- Purpose: the face of a 1U rack unit, and the only part that holds it to the rack's front rails.
- Datum: centre of the panel; x to the right, z up.
- Rails to IEC 60297: M6 screws at 465.1 × 31.75 mm, height one unit (44.45 mm).
- The unit's case is bolted on from behind at x = ±206, z = ±13, and at x = ±110, z = 0. No fixings may show in front.
- The unit runs on 230 V mains, so the panel must be earthed; its path is through the case.
- Load: 15 N·m from the overhanging unit, shared by the four rack screws.
- Two push buttons with M12 × 0.75 necks, 10 mm long with 2.5 mm nuts, at x = ±75.5, z = 0.
- Five 5 mm lamps: x = −31.5 and −1.5, each at z = ±8, and x = 18.5 at z = 0.
- Indoor use, handled often, visible.
- 2,000 needed a year.

Strength in the ears sets the thickness. Each rack screw takes 15,000 / (2 × 31.75) ≈ 236 N, with a lever of 232.55 − 206 = 26.55 mm to the case's fixings. Half the panel's height at 3 mm has a section modulus of 33 mm³, so the stress is about 190 MPa. S355 has a margin there; a 2 mm sheet would see about 430 MPa.

The panel is one flat laser-cut blank with the ears in it, 482.6 × 44 mm with 2 mm corners, then powder coated. The case is held by studs welded to the back, so the blank needs no holes for them. They are welded on before coating. Their threads, and the back where the case bears around them, are masked, so that bare metal earths the panel.

The rack slots are 10.5 × 7 mm, centred 468 × 31.75 mm. They pass M6 at 465.1 mm and leave sideways play for the rails. Button holes are 12.4 mm and lamp holes 5.5 mm, which leaves clearance after 0.07 mm of coat on each side. The buttons' 10 mm necks pass the 3 mm sheet and take their nuts fully.

CAD program (build123d, mm):

```python
"""Front panel. Its back lies on z = 0 and its face looks toward +z; the brief's z, up, is y here."""

from build123d import *

PANEL_W, PANEL_H, PANEL_T, PANEL_R = 482.6, 44, 3, 2  # IEC 60297, 1U
RACK_SLOT = (10.5, 7)
RACK_PITCH = (468, 31.75)  # the slots take M6 at 465.1 x 31.75, IEC 60297
BUTTON_X = 75.5
LAMP_SOURCE_X, LAMP_PATH_X, LAMP_OUTPUT_X, LAMP_ROW = -31.5, -1.5, 18.5, 8
LAMPS = [(x, z) for x in (LAMP_SOURCE_X, LAMP_PATH_X) for z in (LAMP_ROW, -LAMP_ROW)] + [(LAMP_OUTPUT_X, 0)]
BUTTON_HOLE, LAMP_HOLE = 12.4, 5.5  # with room for the coat

with BuildPart() as panel:
    with BuildSketch():
        RectangleRounded(PANEL_W, PANEL_H, PANEL_R)
        with GridLocations(*RACK_PITCH, 2, 2):
            SlotOverall(*RACK_SLOT, mode=Mode.SUBTRACT)
        with GridLocations(2 * BUTTON_X, 0, 2, 1):
            Circle(BUTTON_HOLE / 2, mode=Mode.SUBTRACT)
        with Locations(*LAMPS):
            Circle(LAMP_HOLE / 2, mode=Mode.SUBTRACT)
    extrude(amount=PANEL_T)

result = panel.part
```
